- One half of the upper loop of a mower's front bumper. The loop lies in an upright plane across the machine.
- Datum: the point on the machine's centre line where the two halves' axes meet. Sizes are outward, then up.
- From the datum the axis rises 121 mm in 535 mm. A sheet-metal roof is welded along the first 355 mm of this run.
- The outer end comes down upright, 535 mm out, to a point 17 mm below the datum. There it meets a straight round tube of 38.1 mm, whose axis runs on to 415 mm out and 77 mm down.
- Load: 1,000 N rearward at the outer upper corner.
- Both halves should be the same part. 1,000 a year, outdoors, knocked by branches.

The two runs meet 535 mm out and 121 mm up, so one bend of 103 degrees makes the half loop. I match the neighbour's 38.1 mm diameter and choose a 2.8 mm wall in S235. If the roof alone held the tube, 1,000 N would act 194 mm beyond its edge; over a section modulus of 2,555 mm³ that is 76 MPa. The joint at the outer end helps further.

The bend radius is 60 mm on the axis. The bend uses 75 mm of the short upright leg and leaves 63 mm of straight tube before the joint, so the mitre is cut in round tube.

Each end is mitred at half the angle between the tubes: about 13 degrees at the centre and 32 at the outer end. Equal tubes then meet edge to edge. The mitres are milled after bending, which takes the bend's scatter out of the weld gap. The piece is flat, so turned over it serves the other side.

The model, in CadQuery:

```python
"""Bumper bow."""

import math
import cadquery as cq

WALL = 2.8
BUMPER_D, BUMPER_R = 38.1, 60
VALLEY = (0, 485)
APEX = (535, 606)
KNEE_OUT = (535, 468)
KNEE_IN = (415, 408)


def less(point, origin):
    return tuple(a - b for a, b in zip(point, origin))


def unit(a, b):
    return (cq.Vector(b) - cq.Vector(a)).normalized()


def bumper_tube(corners, first_face, last_face, spare=BUMPER_D):
    """Tube through the three corners, bent at the inner one; its two ends face these ways."""
    start, bend, end = [cq.Vector(c) for c in corners]
    first, last = unit(start, bend), unit(bend, end)
    setback = BUMPER_R * math.tan(first.getAngle(last) / 2)
    path_start, path_end = start - first * spare, end + last * spare
    arc_start, arc_end = bend - first * setback, bend + last * setback
    path = (
        cq.Workplane("XY")
        .moveTo(path_start.x, path_start.y)
        .lineTo(arc_start.x, arc_start.y)
        .tangentArcPoint((arc_end.x, arc_end.y), relative=False)
        .lineTo(path_end.x, path_end.y)
    )
    tube = (
        cq.Workplane(cq.Plane(path_start, xDir=(0, 0, 1), normal=first))
        .circle(BUMPER_D / 2)
        .circle(BUMPER_D / 2 - WALL)
        .sweep(path)
    )
    for at, out in ((start, first_face), (end, last_face)):
        tube = tube.cut(
            cq.Workplane(cq.Plane(at, xDir=(0, 0, 1), normal=out))
            .rect(2 * BUMPER_D, 3 * BUMPER_D)
            .extrude(2 * BUMPER_D)
        )
    return tube


def mitre_face(inner, end, beyond):
    return (unit(inner, end) + unit(end, beyond)).normalized()


def other_side(point):
    return (-point[0], point[1])


def from_valley(*points):
    return [less(p, VALLEY) for p in points]


BOW = from_valley(other_side(APEX), VALLEY, APEX, KNEE_OUT, KNEE_IN)


def make_bumper_bow():
    return bumper_tube(BOW[1:-1], mitre_face(*BOW[2::-1]), mitre_face(*BOW[-3:]))


result = make_bumper_bow()
```
